Closes the rear half of a robot gripper against splashes and fingers. Seen from behind: x to the right, y from the tool plate toward the tips, z out from the jaws' middle plane.

- It is screwed to an aluminium plate whose outer face is at z = 12.5. M3 threads, 3 mm deep, are at (±32, 27), (±40, 53) and (±40, 78).
- A gear motor of Ø25 stands out to z = 32.5 at (−3, 28.1). Its ears reach 20.5 mm to either side, up to z = 15.5.
- The jaws and their links swing out sideways and forward within z = ±7.2, above y = 40.
- Below y = 40 it meets the front half at z = 0.
- A cable grommet with a Ø8.2 groove sits in that joint on the right, at y = 30.
- The gripper's mounting flange ends at y = 7.
- 100 a year, with no money for moulds.

Without a mould, and at 100 a year, the shell is sintered in PA12 and painted. Its walls are about 2 mm thick.

The shell is 102 mm wide and 23 mm deep. A deeper shell all over would only add bulk, so the motor gets a round boss of its own, up to z = 35. Its inside ends 0.5 mm behind the motor.

Above y = 85 the side and end walls stop at z = 8. That leaves 0.8 mm to the jaws, which swing out through the slot between the two halves. Below y = 40 the walls reach the joint at z = 0, with half a hole for the grommet. The end toward the flange is open and begins at y = 7.4.

Between y = 40 and y = 85 the side walls come down to z = 5, to keep fingers out. With walls that stop at z = 8 there too, the slot between the halves would be 16 mm high, a finger of 12 mm would enter it from the side, and an opening link could squeeze it against the slot's end at y = 40. Only the links pass there, within z = ±4, so they keep 1 mm of room and the slot shrinks to 10 mm. That takes both halves, so the same step is asked of the front half's designer: with its walls at 8 mm the slot would be 13 mm, and the finger would still enter. Further forward the jaws need the full 16 mm. A finger still enters there, and an opening jaw can squeeze it against the step at y = 85, so hands must stay off while the gripper has power.

Six posts of Ø8.4 stand on the plate. The screw heads sink into them and bear at z = 17.5, so that an M3 x 8 screw clamps 5 mm of nylon and uses the plate's full 3 mm of thread. Two slots of 15 x 3 mm lie near the front edge.

CAD program (FreeCAD, mm):

```python
"""Gripper back cover."""

import math

import FreeCAD as App
import Part
from FreeCAD import Vector

GAP = 9.5
SIDE_T = 3
CHEEK_T = 3
CHEEK_X = 4.2
LINK_T = 8
OUTER_PIVOT = Vector(22, 52, 0)
MODULE = 1
WHEEL_TEETH = 44
PINION_TEETH = 17
PINION_AT = Vector(3, OUTER_PIVOT.y - math.sqrt((MODULE * (WHEEL_TEETH + PINION_TEETH) / 2) ** 2 - (OUTER_PIVOT.x - 3) ** 2), 0)
GRIP_MOTOR_BACK = 20  # how far the gear motor stands out behind the rear side plate
COVER_SCREWS = [(k * y, z) for k in (-1, 1) for y, z in ((32, 27), (40, 53), (40, 78))]
COVER_OUTLINE, COVER_X, COVER_WALL, COVER_SEAT = [(37, 7.4), (51, 52), (51, 103)], 23, 2, 17.5
COVER_SLOTS, COVER_SLOT = [(y, 98.5) for y in (-16, 16)], (15, 3)
JAWS_Y = 85  # the jaws cross the side walls only beyond this; below it only the links do
GLAND_Z = 30
CLEARANCE = {3: 3.4}


def rod(d, z0, z1, at=(0, 0)):
    return Part.makeCylinder(d / 2, z1 - z0, Vector(at[0], at[1], z0))


def block(x0, x1, y0, y1, z0, z1):
    return Part.makeBox(x1 - x0, y1 - y0, z1 - z0, Vector(x0, y0, z0))


def slot(length, width, z0, z1, at):
    """An upright slot along x, with its overall length."""
    x, y, r = length / 2 - width / 2, width / 2, width / 2
    wire = Part.Wire([
        Part.LineSegment(Vector(-x, -y, 0), Vector(x, -y, 0)).toShape(),
        Part.Arc(Vector(x, -y, 0), Vector(x + r, 0, 0), Vector(x, y, 0)).toShape(),
        Part.LineSegment(Vector(x, y, 0), Vector(-x, y, 0)).toShape(),
        Part.Arc(Vector(-x, y, 0), Vector(-x - r, 0, 0), Vector(-x, -y, 0)).toShape(),
    ])
    return Part.Face(wire).translated(Vector(at[0], at[1], z0)).extrude(Vector(0, 0, z1 - z0))


def round_corners(prism, height, y, radius):
    """Fillets the upright edges at that y."""
    edges = [e for e in prism.Edges
             if abs(e.CenterOfMass.z - height / 2) < 0.01 and abs(e.CenterOfMass.y - y) < 0.01]
    return prism.makeFillet(radius, edges)


boss_z = GAP + SIDE_T + GRIP_MOTOR_BACK + 0.5 + COVER_WALL


def shell(inset):
    """The body of the cover with the motor boss, drawn in by the inset."""
    height = COVER_X - inset
    half = [(COVER_OUTLINE[0][0] - inset - 6.2, -12),
            (COVER_OUTLINE[1][0] - inset, COVER_OUTLINE[1][1]),
            (COVER_OUTLINE[2][0] - inset, COVER_OUTLINE[2][1] - inset)]
    points = [Vector(x, y, 0) for x, y in half] + [Vector(-x, y, 0) for x, y in reversed(half)]
    body = Part.Face(Part.makePolygon(points + points[:1])).extrude(Vector(0, 0, height))
    body = round_corners(body, height, half[1][1], 90)
    body = round_corners(body, height, half[2][1], 14 - inset)
    # the top rim, but for its straight end at the front
    rim = [e for e in body.Edges if e.CenterOfMass.z > height - 0.01 and e.CenterOfMass.y > 0]
    body = body.makeFillet(6 - inset, rim)

    top = boss_z - inset
    boss = Part.makeCone(18 - inset, 16 - inset, top - (COVER_X - 4),
                         Vector(-PINION_AT.x, PINION_AT.y, COVER_X - 4))
    boss = boss.makeFillet(4 - inset, [e for e in boss.Edges if e.CenterOfMass.z > top - 0.01])
    return body.fuse(boss).removeSplitter()


cover = shell(0).cut(shell(COVER_WALL))
cover = cover.cut(block(-60, 60, -20, COVER_OUTLINE[0][1], -1, 40))
cover = cover.cut(block(-60, 60, 40, 110, -1, LINK_T / 2 + 1))  # low enough to keep fingers out
cover = cover.cut(block(-60, 60, JAWS_Y, 110, -1, CHEEK_X + CHEEK_T + 0.8))
for at in COVER_SLOTS:
    cover = cover.cut(slot(*COVER_SLOT, COVER_SEAT, COVER_SEAT + 12, at))
for at in COVER_SCREWS:
    cover = cover.fuse(rod(8.4, GAP + SIDE_T, COVER_X - 1, at))
cover = cover.removeSplitter()
for at in COVER_SCREWS:
    cover = cover.cut(rod(6, COVER_SEAT, COVER_X + 0.5, at))
    cover = cover.cut(rod(CLEARANCE[3], COVER_SEAT - 6, COVER_SEAT + 0.5, at))
cover = cover.cut(Part.makeCylinder(8.2 / 2, 20.5, Vector(35, GLAND_Z, 0), Vector(1, 0, 0)))

result = cover.removeSplitter()
Part.show(result)
```
